In a robot finger the middle joint has no motor. It must bend with the knuckle, pulled by one of these parts on each side of the finger.

- The two joint axes are 40 mm apart.
- Fixed pin: 3.47 mm thick, 5.6 mm from the knuckle axis, 50° above forward.
- Moving pin: 2.02 mm thick, 5.1 mm from the middle joint, 40° below the fingertip's own axis.
- With the knuckle straight, the fingertip must be bent 8°. The knuckle then closes 80°.
- The space beside the finger is 1.2 mm wide. A bush 4.5 mm across, round the knuckle axis, stands through it.
- Pull: about 90 N for the pair when the fingertip presses a key.
- Play at the pins shows up at the fingertip, so keep it small.
- 800 a year, lightly greased.

The geometry fixes the hole distance: with the knuckle straight and the tip bent 8°, the pins lie 40.6 mm apart. The rest is a flat strip in a narrow slot, so I laser cut it from 1 mm stainless spring steel, which leaves 0.1 mm on each side.

The bar is 2.2 mm wide, and the bush limits it. With the knuckle closed by 80° the link's centre line passes 3.5 mm from the knuckle axis. Take off the bush's 2.25 mm and half the bar, and under 0.2 mm is left.

The eyes are wider: 5.4 mm round the fixed pin and 4.4 mm round the moving one. The weakest section is beside the larger hole, 1.9 mm². If one link took the whole 90 N, that would be 47 MPa, far below what this steel bears.

A laser edge is too rough for a pivot, so both holes are drilled and reamed in a jig, with 0.03 mm of play.

CAD program (FreeCAD, mm):

```python
"""Coupling link, lying flat. The origin is the middle of the fixed pin's hole, on one face; x runs to the moving pin's hole, z through the thickness."""

import math
import FreeCAD as App
import Part
from FreeCAD import Vector

PIN_D = 2.02
RUNNING = 0.03
PHALANX_L = 40
LINK_T = 1
LINK_W = 2.2
LINK_EYE = 2.2
ROOT_EYE = 2.7
LINK_JOURNAL = 3.5
LINK_ROOT, LINK_LUG = (5.6, 50), (5.1, -40)  # radius and angle of the coupling link's pins
TIP_REST = 8  # bend of the middle joint in the stretched finger


def polar(r, angle, z=0.0):
    return Vector(r * math.cos(math.radians(angle)), r * math.sin(math.radians(angle)), z)


def side_point(radius, angle, x=0.0):
    p = polar(radius, angle)
    return Vector(x + p.x, 0, p.y)


def link_pins(knuckle, middle):
    """Where the link's two pins lie in the finger, from the knuckle axis: x forward, z up."""
    return side_point(*LINK_ROOT), side_point(PHALANX_L, -knuckle) + side_point(LINK_LUG[0], LINK_LUG[1] - knuckle - middle)


def link_length():
    root, lug = link_pins(0, TIP_REST)
    return round((lug - root).Length, 1)


def coupling_link_holes():
    return [Part.makeCylinder(d / 2, LINK_T + 2, Vector(x, 0, -1)) for x, d in ((0, LINK_JOURNAL), (link_length(), PIN_D + RUNNING))]


length = link_length()
half_w = LINK_W / 2

# The straight sides run between the points where they meet the eyes
x_root = math.sqrt(ROOT_EYE**2 - half_w**2)
x_lug = length - math.sqrt(LINK_EYE**2 - half_w**2)
root_top, root_bottom = Vector(x_root, half_w, 0), Vector(x_root, -half_w, 0)
lug_top, lug_bottom = Vector(x_lug, half_w, 0), Vector(x_lug, -half_w, 0)

outline = Part.Wire([
    Part.Arc(root_top, Vector(-ROOT_EYE, 0, 0), root_bottom).toShape(),
    Part.LineSegment(root_bottom, lug_bottom).toShape(),
    Part.Arc(lug_bottom, Vector(length + LINK_EYE, 0, 0), lug_top).toShape(),
    Part.LineSegment(lug_top, root_top).toShape(),
])
link = Part.Face(outline).extrude(Vector(0, 0, LINK_T))
link = link.cut(coupling_link_holes())

result = link
Part.show(result)
```
